- Job: hold a display glass, its backlight and its connector in line on a circuit board. 20,000 a year, used indoors.
- Datum: the board's front face, z = 0, under the glass's centre; mm.
- Glass: 42 x 30.5 x 2.8, back at z = 3.8. A window presses on its front at z = 6.6, and the frame must stay below that.
- Connector: elastomer strip 40 x 2, 5.9 high when free, at y = 14, squeezed between the board and a contact ledge of the glass at z = 5.2.
- Foam under the opposite edge: 40 x 2 x 1 at y = -14, to be squeezed to 0.7.
- Backlight: 38 x 24 x 2, centred at y = -0.75, its front 0.3 behind the glass; two pins reach the board at (16.5, 1.25) and (16.5, 3.75).
- Board: 1.6 thick, with 2 mm holes at (±20.5, -12.75) for location.
- Solder pins of a socket stand 1 mm above the board at (-15.7, -3.4), (-21.2, -3.4) and (-18.5, -6.6).

Three parts need three depths, so the frame is a stepped tray, moulded in white ABS with a straight pull.

The top pocket, 42.3 x 30.8 mm, locates the glass. Its floor is at 3.1 mm, which leaves the foam 0.7 mm under the glass. The next pocket holds the backlight on a ledge at 1.5 mm, so its front ends at 3.5 mm, 0.3 mm behind the glass. The middle is open, 36 x 22 mm, which saves plastic and lets the backlight's pins through.

A slot of 40.3 x 2.3 mm runs right through for the connector strip. It keeps the strip upright while the strip is squeezed.

Two pegs of 1.7 mm drop into the board's 2 mm holes. They only locate the frame, because the window's pressure holds the stack down. A relief 1.5 mm high clears the socket's pins at the left edge.

The frame is 5.8 mm high, 0.8 mm below the glass's front, so the window presses on the glass alone.

The part in CadQuery (millimetres):

```python
"""Display frame.

z = 0 is the board's front face, as in the brief, but y runs from the case's tail: the brief's datum lies at y = 119.75.
The constants that end in _Z are heights above the case's parting plane, where the board's front face is at 6.4.
"""

import math

import cadquery as cq

PLAY = 0.1
RIB_DRAFT = 0.6
VIEW_Y = 119
SEAT_Z, FLANGE, AIR_GAP = 14, 1, 0.3  # the window's seat in the case, the thickness of its rim, the gap between glass and backlight
GLASS, GLASS_Y, GLASS_T, LEDGE = (42, 30.5), 119.75, 2.8, 2.5
GLASS_Z = SEAT_Z - FLANGE - GLASS_T
CUSHION_Z = GLASS_Z - 0.7
STRIP = (40, 2)
STRIP_Y = GLASS_Y + (GLASS[1] - LEDGE) / 2
LIGHT = (38, 24)
LIGHT_T = 2
LIGHT_Z = GLASS_Z - AIR_GAP - LIGHT_T
FRAME_H, FRAME_WALL, FRAME_PEGS, PEG_D = 5.8, 1.5, [(-20.5, 107), (20.5, 107)], 2
BOARD_Z, BOARD_T = 6.4, 1.6
SOCKET_Y = 116.4


def frame_relief():
    """Room under the display frame for the socket's pins."""
    return (
        cq.Workplane("XY", origin=(-GLASS[0] / 2, SOCKET_Y - 1.5, 0))
        .rect(8, 8)
        .extrude(LIGHT_Z - BOARD_Z)
    )


outline = (
    cq.Sketch()
    .rect(GLASS[0] + 2 * FRAME_WALL, GLASS[1] + 2 * FRAME_WALL)
    .vertices()
    .fillet(1)
)
frame = cq.Workplane("XY", origin=(0, GLASS_Y, 0)).placeSketch(outline).extrude(FRAME_H, taper=1)

spread = 2 * FRAME_H * math.tan(math.radians(RIB_DRAFT))
for (width, height), y, z in ((GLASS, GLASS_Y, CUSHION_Z), (LIGHT, VIEW_Y, LIGHT_Z), (STRIP, STRIP_Y, BOARD_Z)):
    pocket = (
        cq.Workplane("XY", origin=(0, y, z - BOARD_Z))
        .rect(width + 3 * PLAY, height + 3 * PLAY)
        .workplane(offset=FRAME_H)
        .rect(width + 3 * PLAY + spread, height + 3 * PLAY + spread)
        .loft()
    )
    frame = frame.cut(pocket)

window = (
    cq.Workplane("XY", origin=(0, VIEW_Y, 0))
    .rect(LIGHT[0] - 2, LIGHT[1] - 2)
    .extrude(FRAME_H)
)
pegs = (
    cq.Workplane("XY")
    .pushPoints(FRAME_PEGS)
    .circle((PEG_D - 3 * PLAY) / 2)
    .extrude(-BOARD_T)
)

result = frame.cut(window).cut(frame_relief()).union(pegs)
```
